- Fixed core of a drone's outer-rotor motor: it carries the stator outside and the rotor's bearings inside.
- Datum: the pod's mounting face, z up along the rotor axis.
- Pod: four M4 screws from below on a 30 mm circle, reaching 7.5 mm above the face; a pilot 21.92 mm across and 3.5 mm high.
- Stator: 38 mm bore, 18 mm long, from z = 6 to 24. Its windings start at 22 mm radius.
- Two bearings, 10 x 22 x 6, undersides at z = 4.7 and 19. A wave washer on the pilot pushes the lower one up.
- The upper bearing brings 118 N of lift into the post. Peak torque is 3.2 N m.
- The stator's heat must reach the pod.
- 600 pieces a year.

Stator and rotor must share one axis, so every seat is round and the post is turned, from 6061-T6 bar. Aluminium also leads the windings' heat down to the pod.

Both bearings and the pilot share one 22.02 mm bore, cut in a single pass from the foot, so the two bearings line up. The bore ends at z = 25 in a 1.5 mm lip with a 19.5 mm opening. Lift pushes the upper bearing against it: 118 N over π × 22 × 1.5 mm² is about 1 MPa of shear.

A 41 mm flange, 6 mm high, sets the stator's height and stays 1.5 mm inside the windings.

The screw circle falls in the middle of the wall, which leaves about 2 mm on each side of the M4 threads. They are 9 mm deep for 7.5 mm of screw. Peak torque loads each with only 3.2 / (4 × 0.015) = 53 N. Four 5 mm holes between them save weight.

The model, in CadQuery:

```python
"""Stator post. z runs up the rotor's axis, and the pod's mounting face, the brief's datum, lies at z = 13."""

from math import cos, radians, sin
import cadquery as cq

PITCH = {2: 0.4, 2.5: 0.45, 3: 0.5, 4: 0.7}


def circle_of(radius, angles):
    return [(radius * cos(radians(a)), radius * sin(radians(a))) for a in angles]


POD_TOP = 13
MOTOR_SCREWS = circle_of(15, (45, 135, 225, 315))  # four M4 on a 30 mm circle
BEARING_D = 22
BEARING_W = 6
BEARING_SEAT = BEARING_D + 0.02
BEARING_Z, SHOULDER_D = (17.7, 32), 19.5
STATOR_BORE = 38
STATOR_Z = 19
POST_TOP, POST_FLANGE_D, LIGHTENING_D, POST_THREAD = 39.5, 41, 5, 9
LIGHTENING_HOLES = circle_of(15, (0, 90, 180, 270))


def tap_drill_depth(d, depth):
    return depth + 3 * PITCH[d]


POST_R, LIP_Z = STATOR_BORE / 2 - 0.02, BEARING_Z[1] + BEARING_W
POST_OUTSIDE = [(POST_R - 0.5, POST_TOP), (POST_R, POST_TOP - 0.5), (POST_R, STATOR_Z), (POST_FLANGE_D / 2, STATOR_Z), (POST_FLANGE_D / 2, POD_TOP)]
POST_INSIDE = [(BEARING_SEAT / 2 + 0.5, POD_TOP), (BEARING_SEAT / 2, POD_TOP + 0.5), (BEARING_SEAT / 2, LIP_Z), (SHOULDER_D / 2, LIP_Z), (SHOULDER_D / 2, POST_TOP)]

post = (
    cq.Workplane("XZ")
    .polyline(POST_OUTSIDE + POST_INSIDE)
    .close()
    .revolve(360, (0, 0, 0), (0, 1, 0))
)

# Blind threads, with the core hole three pitches deeper.
post = (
    post.faces("<Z")
    .workplane(origin=(0, 0, POD_TOP))
    .pushPoints(MOTOR_SCREWS)
    .cboreHole(4 - PITCH[4], 4, POST_THREAD, tap_drill_depth(4, POST_THREAD))
)

post = (
    post.faces(">Z")
    .workplane(origin=(0, 0, POST_TOP))
    .pushPoints(LIGHTENING_HOLES)
    .hole(LIGHTENING_D)
)

result = post
```
